Four of these hang round a robot hand and close on soft fruit when air is let in. Datum is the finger's neck axis at the hand's underside, x outward, z up. The hand is 18 mm thick there, with a slot 14 mm wide whose inner wall is at x = −4.5. A clamp with a round seat of 7 mm radius about x = −0.5 closes it. A metal air tail is pushed in from the top at z = 28: a hexagon 8 mm across flats and 6 mm deep, then a 7 mm stem to 24 mm depth, with grooves 6 mm across and 1.5 mm wide from 10.5 and 14.5 mm. A 2 mm rubber strip is bonded on the plane x = −3 and closes the inner side. The pressure is 35 kPa, and each finger should press with about 0.6 N, 65 mm below the hand. 4,000 a year.

Air can only curl a finger if one side stretches more than the other. The inner side stays flat for the bonded strip. The back is cut by 1 mm slits into nine ribs at a pitch of 6 mm, each with a 2 mm chamber that swells and pushes its neighbours apart.

A chamber has 215 mm² of area. At 35 kPa, about 5.5 mm off the unstretched layer, that gives 0.04 N m, or 0.6 N at 65 mm. This needs a soft rubber, so I take silicone of 30 Shore A with 2 mm outer walls.

All chambers and their 3 mm channel open toward the strip, so a plain core forms them and pulls out. A pin from the top forms the socket.

The neck is 14 mm wide and slightly deeper than the clamped slot, which squeezes it onto the tail. The socket is 6.4 mm, so it stretches over the 7 mm stem, and two beads fill the grooves. A flat of the hexagon faces the neck's thin side and leaves 1 mm of rubber there.

CAD program (CadQuery, mm):

```python
"""Finger."""

import math

import cadquery as cq

FINGER_W, FINGER_FLAT, FINGER_BACK = 21, -5, 13.5
RIBS, RIB_PITCH, RIB_EDGE, SLIT_W, SLIT_ROOT = 9, 6, 0.6, 1, 3
RIB_END = -RIBS * RIB_PITCH
TIP_Z, TIP_W, TIP_BACK = -66, 11, 0.5
NECK_D, NECK_TOP, COLLAR_D, COLLAR_T = 14, 28, 18, 6
FACE_T, CHAMBER_W, CHAMBER_WALL, CHANNEL_W, CHANNEL_BACK = 2, 2, 2, 3, 1
NIPPLE_D = 7
NIPPLE_L = 24
NIPPLE_BORE = 4.2
NIPPLE_AF = 8
NIPPLE_HEAD = 6
NECK_BORE = 6.4
GROOVE_D, GROOVE_W, GROOVES = 6, 1.5, (10.5, 14.5)
HOSE_BORE = 2.5


def neck_section(z, diameter, flat=FINGER_FLAT, centre=0):
    """Round toward the outside, square toward the flat face."""
    return (
        cq.Workplane("XY", origin=(0, 0, z))
        .moveTo(centre, -diameter / 2)
        .threePointArc((centre + diameter / 2, 0), (centre, diameter / 2))
        .lineTo(flat, diameter / 2)
        .lineTo(flat, -diameter / 2)
        .close()
    )


def finger_outline():
    return (
        cq.Workplane("YZ")
        .polyline([
            (FINGER_W / 2, -SLIT_W),
            (FINGER_W / 2, RIB_END),
            (TIP_W / 2, TIP_Z),
            (-TIP_W / 2, TIP_Z),
            (-FINGER_W / 2, RIB_END),
            (-FINGER_W / 2, -SLIT_W),
        ])
        .close()
    )


CHAMBER_Z = [-SLIT_W - (RIB_PITCH - SLIT_W) / 2 - k * RIB_PITCH for k in range(RIBS)]


def finger_skin():
    """The finger's body before its chambers are cored."""
    bond, crown = FINGER_FLAT + FACE_T, FINGER_BACK - FINGER_W / 2
    tip = (
        cq.Workplane("XZ")
        .moveTo(TIP_BACK, TIP_Z)
        .radiusArc((FINGER_BACK + 1, RIB_END), 15)
        .lineTo(FINGER_BACK + 1, TIP_Z)
        .close()
        .extrude(FINGER_W, both=True)
    )
    slits = (
        cq.Workplane("XZ")
        .pushPoints([(SLIT_ROOT + FINGER_BACK / 2, -k * RIB_PITCH - SLIT_W / 2) for k in range(1, RIBS)])
        .rect(FINGER_BACK, SLIT_W)
        .extrude(FINGER_W, both=True)
    )
    finger = (
        neck_section(-SLIT_W, FINGER_W, bond, crown)
        .extrude(TIP_Z + SLIT_W)
        .intersect(finger_outline().extrude(2 * FINGER_BACK, both=True))
        .cut(tip)
        .cut(slits)
    )
    finger = (
        finger.edges("%CIRCLE")
        .filter(lambda e: abs(e.radius() - FINGER_W / 2) < 0.01 and RIB_END + RIB_PITCH / 2 < e.Center().z < -RIB_PITCH / 2)
        .chamfer(RIB_EDGE)
    )
    # shoulders that bear under the hub
    shoulders = cq.Workplane("XY", origin=(bond, 0, -SLIT_W)).box(
        SLIT_ROOT - bond, FINGER_W, SLIT_W, centered=(False, True, False)
    )
    return (
        finger.union(neck_section(-SLIT_W, NECK_D).extrude(NECK_TOP + SLIT_W))
        .union(shoulders)
        .union(neck_section(NECK_TOP, COLLAR_D).extrude(-COLLAR_T))
    )


def finger_chambers():
    """A chamber in each rib and the channel that joins them, open toward the face"""
    bond, crown = FINGER_FLAT + FACE_T, FINGER_BACK - FINGER_W / 2
    chambers = cq.Workplane("XY", origin=(bond, 0, CHAMBER_Z[-1])).box(
        CHANNEL_BACK - bond, CHANNEL_W, CHAMBER_Z[0] - CHAMBER_Z[-1], centered=(False, True, False)
    )
    for z in CHAMBER_Z:
        chambers = chambers.union(
            neck_section(z, FINGER_W - 2 * CHAMBER_WALL, bond, crown).extrude(CHAMBER_W / 2, both=True)
        )
    return chambers


def tail_grooves():
    return (
        cq.Workplane("XZ")
        .pushPoints([(GROOVE_D / 2 + NIPPLE_D / 2, -depth - GROOVE_W / 2) for depth in GROOVES])
        .rect(NIPPLE_D, GROOVE_W)
        .revolve(360, (0, 0), (0, 1))
    )


def finger_inlet():
    """The socket for the neck insert, which stretches it, with beads that lie in its grooves, and the way on to the first chamber"""
    top, bottom = NECK_TOP - NIPPLE_L, CHAMBER_Z[0] + CHAMBER_W / 2
    corner = NIPPLE_AF / 2 / math.cos(math.radians(30))
    angles = [math.radians(30 + 60 * k) for k in range(6)]
    head = (
        cq.Workplane("XY", origin=(0, 0, NECK_TOP))
        .polyline([(corner * math.cos(a), corner * math.sin(a)) for a in angles])
        .close()
        .extrude(-NIPPLE_HEAD)
    )
    socket = (
        cq.Workplane("XY", origin=(0, 0, NECK_TOP))
        .circle(NECK_BORE / 2)
        .extrude(-NIPPLE_L)
        .cut(tail_grooves().translate((0, 0, NECK_TOP)))
    )
    way = cq.Solid.makeCone(HOSE_BORE / 2, NIPPLE_BORE / 2, top - bottom, cq.Vector(0, 0, bottom))
    return head.union(socket).union(cq.Workplane(obj=way))


result = finger_skin().cut(finger_chambers()).cut(finger_inlet())
```
